This pin extends the pivot of a toy's plastic leg to a second bearing and keeps the leg on. Measured inward from the floor of a 6.8 mm round recess in the leg's outside, the leg's hole runs to 10.4 mm with a 3.9 mm waist, the chassis's inner bearing lies from 18.0 to 20.4 mm with a 4.15 mm bore, and a wall closes the space at 22.8 mm; a DIN 6799 clip for a 3.2 mm groove, 0.6 mm thick, must fit behind that bearing. A safety test pulls the wheel with 90 N, which puts 103 N sideways on the pin at the far side of the inner bearing, and the leg turns 126° by hand. Two per toy makes 200,000 a year.

The pin is a cantilever from the end of the leg's hole: 103 N × 10 mm on a 4 mm shank is about 165 MPa. Hardened 23MnB4 carries that with a wide margin. Cold heading forms shank and head from wire without cutting, which suits 200,000 a year.

The shank is 4 mm across and 22.2 mm long, so it stops 0.6 mm short of the wall. It is pressed in from outside, and the chamfered end leads it through the hole. A knurl rolled on the length inside the leg grips the plastic, while the plain end turns in the inner bearing. The 6 mm head, 1.2 mm high, seats on the recess's floor.

The groove is 3.2 mm across and 0.7 mm wide, and begins 20.35 mm under the head, right behind the bearing. It lies beyond the bearing, where there is almost no bending, so it does not weaken the pin where the stress is.

The part in OpenSCAD (millimetres):

```openscad
// Shoulder pin. The head's underside, which seats on the recess's floor, is z = 0; inward is -z.
// The shank is drawn plain: the knurl, which rolling raises by 0.1 a side, is left out.

$fn = 96;
eps = 0.01;

SHOULDER_BEARING_X = 9.4;  // the inner bearing's inner face, from the toy's middle
CLIP_GROOVE_D = 3.2;
CLIP_THICK = 0.6;
SHOULDER_PIN = [4, 22.2, 6, 1.2];  // shank diameter and length, head diameter and height
SHOULDER_RECESS_X = 29.8;

CLIP_Z = SHOULDER_BEARING_X - SHOULDER_RECESS_X;  // the far face of the inner bearing, where the clip lies; the groove leaves it 0.05 on each side
CLIP_GROOVE = [CLIP_Z - CLIP_THICK - 0.05, CLIP_Z + 0.05];

module pin_profile(d, long, head_d, head_high) {
    polygon([
        [0, -long],
        [d / 2 - 0.3, -long],
        [d / 2, -long + 0.5],
        [d / 2, 0],
        [head_d / 2, 0],
        [head_d / 2, head_high - 0.3],
        [head_d / 2 - 0.3, head_high],
        [0, head_high]
    ]);
}

module groove_profile(d, neck_d, low, high) {
    translate([neck_d / 2, low])
        square([(d - neck_d) / 2 + eps, high - low]);
}

rotate_extrude()
    difference() {
        pin_profile(SHOULDER_PIN[0], SHOULDER_PIN[1], SHOULDER_PIN[2], SHOULDER_PIN[3]);
        groove_profile(SHOULDER_PIN[0], CLIP_GROOVE_D, CLIP_GROOVE[0], CLIP_GROOVE[1]);
    }
```
